In a toy car built from slotted blocks, this piece joins two 15 mm square block faces at an angle of 15 degrees, and 180,000 are needed a year. It enters one block's groove, 4 mm round with a 3 mm mouth, at the middle of its first face; a like groove in its second face takes the next block's mushroom pin, 4.1 mm across and 2.8 mm high, and the middle of that face lies 5.8 mm out from the first and 0.8 mm toward the thin side. Children slide the joints together by hand indoors, and in the worst place a hand on the car puts 0.95 N m of bending on the joint and 14 N along the second groove.

The joint must go together by hand and stay by friction, so I mould it in PA6, which stands repeated sliding. The pin's head is 4.1 mm across in a 4 mm groove.

The bending pulls on the pin over half the face: 950 / 7.5 = 127 N. On a neck 2.9 mm square that is 15 MPa, which PA6 carries.

The groove runs parallel to the line where the two faces would meet, so its depth is the same all along. At its deepest it leaves 1.9 mm of floor behind the pin. It goes right through, and the mould can draw it along its length without draft, with the parting through the pin. The outside has 0.6 degrees of draft.

An open groove has no end stop. Against the 14 N only the 0.1 mm of grip holds, and that has to be tested.

CAD program (CadQuery, mm):

```python
"""Wedge. The pin's face lies on x = 0, the thin side toward +y."""

from math import cos, radians, sin
import cadquery as cq

DRAFT = 0.6  # on deep faces along a mould's pull; grooves that grip go without
GRIP = 0.1  # interference of a pin between a groove's lips: 0.04 to 0.19 at the limits
GRID = 15
HALF = GRID / 2
GROOVE_D = 4
MOUTH = 3
PIN_H = 2.8
NECK = 2.9
WEDGE_ANGLE = 15
WEDGE_R = 22.5  # from the line where a wedge's faces meet to their middles
TURN = radians(WEDGE_ANGLE)


def pin_section(grip, root=0.4):
    """A pin or rail on a face at x = 0 that looks toward +x."""
    return (
        cq.Sketch()
        .push([(GROOVE_D / 2, 0)])
        .circle((GROOVE_D + grip) / 2)
        .reset()
        .push([((PIN_H + 0.3) / 2, 0)])
        .rect(PIN_H - 0.3, 2 * GROOVE_D, mode="i")
        .reset()
        .push([((GROOVE_D / 2 - root) / 2, 0)])
        .rect(root + GROOVE_D / 2, NECK)
        .reset()
        .clean()
    )


def pin():
    """The square mushroom pin, along +x."""
    section = pin_section(GRIP)
    side = cq.Workplane("XZ").placeSketch(section).extrude(GROOVE_D, both=True)
    return cq.Workplane("XY").placeSketch(section).extrude(GROOVE_D, both=True).intersect(side)


def groove(plane):
    """The room of a groove along z, right through a block."""
    return (
        cq.Workplane(plane)
        .moveTo(-GROOVE_D / 2, 0)
        .circle(GROOVE_D / 2)
        .extrude(HALF, both=True)
        .moveTo(0, 0)
        .rect(MOUTH, MOUTH)
        .extrude(HALF, both=True)
    )


def on_groove_face(r):
    return -r * sin(TURN), WEDGE_R - r * cos(TURN)


groove_plane = cq.Plane(
    origin=(*on_groove_face(WEDGE_R), 0),
    xDir=(-cos(TURN), sin(TURN), 0),
    normal=(0, 0, 1),
)

wedge = (
    cq.Workplane("XY")
    .polyline([(0, -HALF), (0, HALF), on_groove_face(WEDGE_R - HALF), on_groove_face(WEDGE_R + HALF)])
    .close()
    .extrude(HALF, both=True, taper=DRAFT)
    .cut(groove(groove_plane))
    .union(pin())
)

result = wedge
```
